This is the passive layer of a piezoelectric bender that swings one wing of a 2 g drone. Take the edge of the clamp as x = 0.

The active plate is 0.10 mm thick and runs from x = -2 to 14 mm. It is 9 mm high as far as x = 0, then tapers evenly to 4.4 mm. Your part is bonded to its whole outline. The post holds the part from -2 to 0, and a wing holder grips it from 13.2 mm on. The holder's slot is 0.3 mm wide for plate and part together.

The bender curls 10° each way at 114 Hz, and careless handling can bend it more than twice as far. The part is also the electrical return for the plate's hidden face. Surplus adhesive must be able to escape when the two are pressed together. Every milligram counts six times. We need 60 a year.

The part has to conduct, spring and weigh little, so it is titanium foil, 0.13 mm thick. With the plate that makes 0.23 mm, which enters the 0.3 mm slot with room for glue.

A curl of 10° over 13.1 mm is 0.0133 rad/mm. The outer face lies about 0.1 mm from the neutral layer, so it strains by 0.13% and has 140 MPa. As-rolled foil yields at about 550 MPa, which leaves room for handling, so it is used without annealing.

Six slits fan out with the taper, each as wide as the ribs between them: 0.69 mm at the root and 0.35 mm near the tip. They let surplus adhesive out and save 27 mg a shim. They run from x = -1.4 to 13.5 mm, so their ends lie on the clamp and inside the holder, where the foil doesn't bend. The laser cuts the slits first and the outline last. Their corners are rounded to 0.08 mm.

The part in CadQuery (millimetres):

```python
"""Shim. The slits fan out with the outline, as wide as the ribs between them."""

import cadquery as cq

SEAT_L = 2
BENDER_L, ROOT_H, TIP_H = 14, 9, 4.4
SHIM_T = 0.13
SLITS, SLIT_FROM, SLIT_TO = 6, -1.4, 13.5  # the slits end on the seat and inside the holder, where the shim doesn't bend
CORNER_R = 0.08  # inside corners of the foils


def bender_height(x):
    return ROOT_H + (TIP_H - ROOT_H) * max(x, 0) / BENDER_L


def bender_outline(*stations):
    return [(x, way * bender_height(x) / 2) for way in (-1, 1) for x in stations[::-way]]


shim = cq.Workplane("XY").polyline(bender_outline(-SEAT_L, 0, BENDER_L)).close().extrude(SHIM_T)

for k in range(SLITS):
    low, high = ((2 * k + n) / (2 * SLITS + 1) - 0.5 for n in (1, 2))
    corners = ((SLIT_FROM, low), (SLIT_TO, low), (SLIT_TO, high), (SLIT_FROM, high))
    slit = (
        cq.Workplane("XY")
        .polyline([(x, share * bender_height(x)) for x, share in corners])
        .close()
        .extrude(SHIM_T)
        .edges("|Z")
        .fillet(CORNER_R)
    )
    shim = shim.cut(slit)

result = shim
```
